Please design the plate that closes one end of a gripper's guide channel. Datum: the body's centre plane and its top edge, on the flat end face, which is 19.05 mm wide. The channel is 7.8 deep, and with its guide seats reaches 5.9 to each side. Two M1.6 screws sit 7.4 to each side, 6.2 below the top. Further down, the mouth of a cylinder seat begins 11.8 below the top and must stay free for service. Inside, the jaw comes within 0.2 mm of the end face, and loose roller cages may creep against the plate. Outside, a finger block closes to 2.3 mm from the end face. Top covers lie across the plate's upper edge, on both sides of a 6.3 mm slot for the jaw, and the channel has a port for suction. The plate keeps wear particles in, over open samples. Two per gripper, 2,000 a year.

With the jaw 0.2 mm from one side and the finger block 2.3 mm from the other, the plate has to be flat and thin. In 0.5 mm stainless sheet it leaves 1.8 mm to the block.

It is as wide as the body, 19.05 mm, and 8.8 high. That covers the channel's floor by 1 mm and ends 3 mm above the cylinder seat, so the cylinder can be opened with the plate in place. The upper edge is flush with the body's top, where the top covers close the corner on both sides of the jaw's slot. The 6.3 mm slot itself stays open, and particles can leave there, so over open samples the channel must be kept under suction.

The two 1.8 mm holes are off the plate's middle, 2.6 from its lower edge. The load is only a creeping cage, which the sheet stops without ribs or bends. It is laser-cut from 304, tumbled and passivated, with no coating to shed.

CAD program (build123d, mm):

```python
"""End shield. The origin is the plate's middle, on its inner face, 4.4 below the body's top edge; y points up.
END_SCREW_Z and END_SHIELD_Z are heights above the body's underside, which is 26 below that edge."""

from build123d import *

BODY_W = 19.05
BODY_H = 26
SHIELD_T = 0.5
SHIELD_R = 0.25
SHIELD_Y = 7.4
SHIELD_HOLE = 1.8
END_SHIELD_H, END_SCREW_Z = 8.8, 19.8
END_SHIELD_Z = BODY_H - END_SHIELD_H / 2

with BuildPart() as shield:
    with BuildSketch():
        RectangleRounded(BODY_W, END_SHIELD_H, SHIELD_R)
    extrude(amount=SHIELD_T)
    with Locations(*[(side * SHIELD_Y, END_SCREW_Z - END_SHIELD_Z) for side in (-1, 1)]):
        Hole(SHIELD_HOLE / 2)

result = shield.part
```
